Two fixed belt ends in each router need this part, 2,000 a year. It sits on top of an aluminium rail, where two M4 threads lie 32 mm in from the rail's outer face and 9 mm apart along the rail, and it holds a 15 mm wide, 1.4 mm thick toothed belt whose centre line is 19 mm in from that face. The belt loops round the part and returns beneath it, tooth in tooth. A sleeve with a 0.5 mm wall, crimped round both layers 6 mm from the part, keeps them meshed and lifts the returning layer off the rail, so there must be 1.9 mm free above the rail at the belt; the belt pulls along the rail with up to about 340 N, and the rail's end is 10.5 mm from the midpoint between the threads.

The threads are beside the belt, not under it, so the anchor reaches across: a heel screwed to the rail and a raised toe over the belt. That stepped profile is constant along the rail. I extrude it in 6063-T6 and saw it into 18 mm lengths, which stop 1.5 mm short of the rail's end.

The heel is 12.5 mm wide and stands on the rail. The toe is lifted 1.9 mm, leaving it 4.1 mm thick. A slot of 3 x 16 mm, centred on the belt, leaves a 7.5 mm bar on each side of it. The belt passes over one bar, down through the slot and back under.

That bar works mainly as a cantilever from the heel. With 340 N at 8 mm from its root, the stress is 340 x 8 / (4.1 x 7.5² / 6), about 71 MPa. The two upper edges that run along the rail are rounded to 1 mm. The belt bends round the bar's sawn edges and the slot's, and there only tumbling takes the sharpness off.

The part in CadQuery (millimetres):

```python
"""Belt anchor. Its heel is screwed to the rail. The belt goes over the toe, down through the slot and back under itself, tooth in tooth.
Origin: on the rail's top at the heel's edge, 40 in from the rail's outer face, midway between the screws; x runs along the rail, y out toward that face."""

import cadquery as cq

CLEAR = {3: 3.4, 4: 4.5, 5: 5.5, 6: 6.6}  # clearance holes, ISO 273
BELT_T = 1.4
BELT_IN = 19  # belt's middle, in from the rail's outer face
CRIMP_T = 0.5
CLIP_SLOT = 3
CLIP_SLOT_W = 16
CLIP_Z = CRIMP_T + BELT_T
ANCHOR_W, ANCHOR_L, ANCHOR_H, ANCHOR_HEEL = 31, 18, 6, 12.5  # size across the rail, along it and up; width of the heel
ANCHOR_IN, ANCHOR_SCREW, ANCHOR_PITCH = 40, 8, 9  # heel's edge, in from the rail's outer face; screws from that edge; their pitch

slot = (
    cq.Workplane("XY", origin=(0, ANCHOR_IN - BELT_IN, 0))
    .rect(CLIP_SLOT, CLIP_SLOT_W)
    .extrude(ANCHOR_H)
    .edges("|Z")
    .fillet(1)
)

anchor = (
    cq.Workplane("YZ")
    .polyline([(0, 0), (ANCHOR_HEEL, 0), (ANCHOR_HEEL, CLIP_Z), (ANCHOR_W, CLIP_Z), (ANCHOR_W, ANCHOR_H), (0, ANCHOR_H)])
    .close()
    .extrude(ANCHOR_L / 2, both=True)
    .edges("|X and >Z")
    .fillet(1)
    .copyWorkplane(cq.Workplane("XY", origin=(0, ANCHOR_SCREW, ANCHOR_H)))
    .rarray(ANCHOR_PITCH, 1, 2, 1)
    .hole(CLEAR[4])
    .cut(slot)
)

result = anchor
```
